- Closes a two-blade propeller hub from above and gives the blades their pivots.
- Datum: rotor axis at the face on which the blades lie; z up.
- Hub: outline 20.6 x 9 mm. It supports the plate at z = 2.4. Seats for the pivots, 3.1 mm across, lie at x = ±6.6 with floors at z = -0.5.
- Blades: roots 2.2 mm thick, bores 3.2 mm. They must stay free to swing when everything is tight.
- Two 1.4 x 4 mm thread-forming screws come from below, heads seated at z = -1.6.
- A central screw, head 3.2 mm across and up to z = 3.1, must be reachable from above.
- Pull of each blade: about 13 N at 8,200 rpm.
- Yearly need: 400,000.

Free blades under tight screws decide the shape. Two pins, 3.0 mm across, hang from the plate and bottom in the hub's seats. The screws draw the pins onto the hub, not the plate onto the blades, so 0.2 mm of play remains over the roots.

Each pin is held at both ends. Its section round the 1.1 mm pilot hole is 5.8 mm² at the foot, so 13 N in double shear gives 1.1 MPa. Nylon carries that easily and survives blows; plate and pins are one injection moulding.

The plate is 1.1 mm thick. The pilot holes run up to z = 2.9, past the screws' tips, and leave 0.6 mm of plate above them, so these two screws don't show on top.

A 3.5 mm hole in the middle lets the central screw's head through, 0.4 mm below the top face. The outline lies 0.25 mm inside the hub's, so a small mismatch doesn't stand out, and the top edge is rounded by 0.5 mm.

CAD program (FreeCAD, mm):

```python
"""Hub plate. Here z = 0 lies on the rotor axis 6 mm below the brief's datum, the face on which the blades lie (HUB_DECK)."""

import FreeCAD as App
import Part
from FreeCAD import Vector
from math import radians, tan

PIN_DRAFT = 0.6
PILOT_D = 1.1
SHORT_SCREW = 4
HUB_PLAN = [(10.3, 2.3), (8.4, 3.7), (0, 4.5)]
PLATE_INSET = 0.25
HUB_UNDER = 4.4
HUB_DECK = 6.0
HUB_LID = 8.4
HUB_TOP = 9.5
HUB_HEAD_D = 3.5
BLADE_PIVOT = 6.6
BLADE_PIN_D = 3.0
PIN_FOOT = HUB_DECK - 0.5  # each blade's pin stands in a seat in the hub


def slope(angle):
    return tan(radians(angle))


def pin(x, y, z0, z1, d, draft=PIN_DRAFT):
    """An upright round of diameter d at z0, which narrows toward z1 by its draft."""
    base, axis, h = Vector(x, y, z0), Vector(0, 0, z1 - z0), abs(z1 - z0)
    if draft:
        return Part.makeCone(d / 2, d / 2 - h * slope(draft), h, base, axis)
    return Part.makeCylinder(d / 2, h, base, axis)


def pair(solid):
    return [solid, solid.mirror(Vector(0, 0, 0), Vector(1, 0, 0))]


def hub_prism(z0, z1, inset=0.0):
    """The hub's plan, shrunk by inset and with rounded corners, from z0 to z1."""
    points = [*HUB_PLAN, *((-x, y) for x, y in HUB_PLAN[-2::-1]), *((-x, -y) for x, y in HUB_PLAN), *((x, -y) for x, y in HUB_PLAN[-2::-1])]
    face = Part.Face(Part.makePolygon([Vector(x, y, 0) for x, y in points + points[:1]]))
    if inset:
        face = face.makeOffset2D(-inset, join=2)
    prism = face.extrude(Vector(0, 0, z1 - z0)).translated(Vector(0, 0, z0))
    corners = [e for e in prism.Edges if e.BoundBox.ZLength > (z1 - z0) / 2]
    return prism.makeFillet(2 - inset, corners)


def make_hub_plate():
    plate = hub_prism(HUB_LID, HUB_TOP, PLATE_INSET)
    rim = [e for e in plate.Edges if e.CenterOfMass.z > HUB_TOP - 0.01]
    plate = plate.makeFillet(0.5, rim)
    plate = plate.cut(Part.makeCylinder(HUB_HEAD_D / 2, HUB_TOP - HUB_LID + 2, Vector(0, 0, HUB_LID - 1)))
    plate = plate.multiFuse(pair(pin(BLADE_PIVOT, 0, HUB_LID, PIN_FOOT, BLADE_PIN_D))).removeSplitter()
    for pilot in pair(pin(BLADE_PIVOT, 0, PIN_FOOT, HUB_UNDER + SHORT_SCREW + 0.5, PILOT_D, 0)):
        plate = plate.cut(pilot)
    return plate


result = make_hub_plate()
Part.show(result)
```
